Please design the fixed panel that holds the four temperature controllers at the front of a diffusion furnace. It stays on during service, because everything on it is wired.

Heights are from the floor, widths from the left post's inner face. The posts stand 1785 mm apart. The panel closes the opening between a 30 mm rail at 234 to 264 mm and a 40 mm rail at 402 to 442 mm. The rails' fronts are flush with the posts. A removable cover below shares the lower rail and needs it up to 248 mm. Doors begin above 442 mm.

Each controller needs a cut-out of 186 × 92 mm, has a bezel 96 mm high and weighs 0.95 kg. Centres are at 292.5, 632.5, 972.5 and 1312.5 mm, all 313.5 mm high. Cables enter the controllers from above and behind.

The room is dry. Twelve a year.

Four controllers weigh 4 × 0.95 × 9.81 = 37 N, and both long edges of the panel can lie on rails only 138 mm apart. A flat sheet of 1.5 mm DC01 is enough, laser-cut, folded at its ends and painted for the dry room.

The sheet runs from 250 to 432 mm above the floor. It laps the upper rail by 30 mm and the shared rail by 14 mm, which leaves a 2 mm gap to the cover below. That cover can therefore come off while this panel stays.

Six M4 screws hold it, three along each rail. The lower row is at 257 mm, so its heads clear the controllers' bezels by almost 5 mm. Above the cut-outs 42.5 mm of the opening stays free for the cables.

The two ends are folded back into the opening, 20 mm deep over all. They stand 2 mm from each post and so centre the panel.

CAD program (OpenSCAD, mm):

```openscad
// Control panel.
// Carries what is wired, and stays on for service.
// Origin: midway between the posts, 228.5 mm above the floor, on the sheet's front face.
// x points right, y up and z out to the front.

$fn = 96;
eps = 0.01;

FLOOR_GAP = 15;
DECK = 442;
POST = 50;
RAIL = 40;
SKIN = 1.5;
FLANGE = 20;
PANEL_GAP = 2;
COVER_LAP = 30;
BASE_Z = [FLOOR_GAP + RAIL, DECK - RAIL];  // the whole base, from the bottom rail's top to the upper rail's underside; the shared rail crosses it
BASE_H = BASE_Z[1] - BASE_Z[0];
BASE_MID = (BASE_Z[0] + BASE_Z[1]) / 2;
SCREW_CLEARANCE = 4.5;  // M4
FURNACE_L = 2135;
GAUGE_BAY = 200;
DOORWAY = [POST - FURNACE_L, -2 * POST - GAUGE_BAY];
DOORWAY_W = DOORWAY[1] - DOORWAY[0];
CONTROLLER_CUT = [186, 92];
CONTROLLER_SPOTS = [for (x = spread(4, 340, -90)) [x, 85]];
CONTROL_RAIL = 30;
CONTROL_RAIL_Z = 249;

// From the base's middle: the opening, the sheet, and the two rows of screws
RAIL_Y = CONTROL_RAIL_Z - BASE_MID;
OPENING = [RAIL_Y + CONTROL_RAIL / 2, BASE_H / 2];
SHEET = [RAIL_Y + PANEL_GAP / 2, BASE_H / 2 + COVER_LAP];
SCREW_ROWS = [RAIL_Y + 8, BASE_H / 2 + RAIL / 2];
PANEL_SPOTS = [for (x = spread(3, 840), y = SCREW_ROWS) [x, y]];

function spread(count, pitch, middle = 0) =
    [for (k = [0 : count - 1]) middle + (k - (count - 1) / 2) * pitch];

// A rectangle hanging from y = 0, with its two top corners rounded
module round_top(w, depth, r) {
    hull() {
        for (side = [-1, 1])
            translate([side * (w / 2 - r), -r]) circle(r);
        translate([-w / 2, -depth]) square([w, depth - r]);
    }
}

// The section of a folded sheet; the inside radius is t
module channel(w, t, depth) {
    difference() {
        round_top(w, depth, 2 * t);
        translate([0, -t]) round_top(w - 2 * t, depth, t);
    }
}

module side_flanges(w, t, depth, reach) {
    translate([0, reach[1], 0])
        rotate([90, 0, 0])
            linear_extrude(reach[1] - reach[0])
                channel(w, t, depth);
}

module base_panel() {
    w = DOORWAY_W - 2 * PANEL_GAP;
    sheet_w = w - 6 * SKIN;
    difference() {
        union() {
            translate([-sheet_w / 2, SHEET[0], -SKIN])
                cube([sheet_w, SHEET[1] - SHEET[0], SKIN]);
            side_flanges(w, SKIN, FLANGE, [OPENING[0] + 5, OPENING[1] - 5]);
        }
        for (spot = PANEL_SPOTS)
            translate([spot[0], spot[1], -SKIN - eps])
                cylinder(d = SCREW_CLEARANCE, h = SKIN + 2 * eps);
    }
}

module control_panel() {
    difference() {
        base_panel();
        for (spot = CONTROLLER_SPOTS)
            translate([spot[0], spot[1], -SKIN / 2])
                cube([CONTROLLER_CUT[0], CONTROLLER_CUT[1], SKIN + 2 * eps], center = true);
    }
}

control_panel();
```
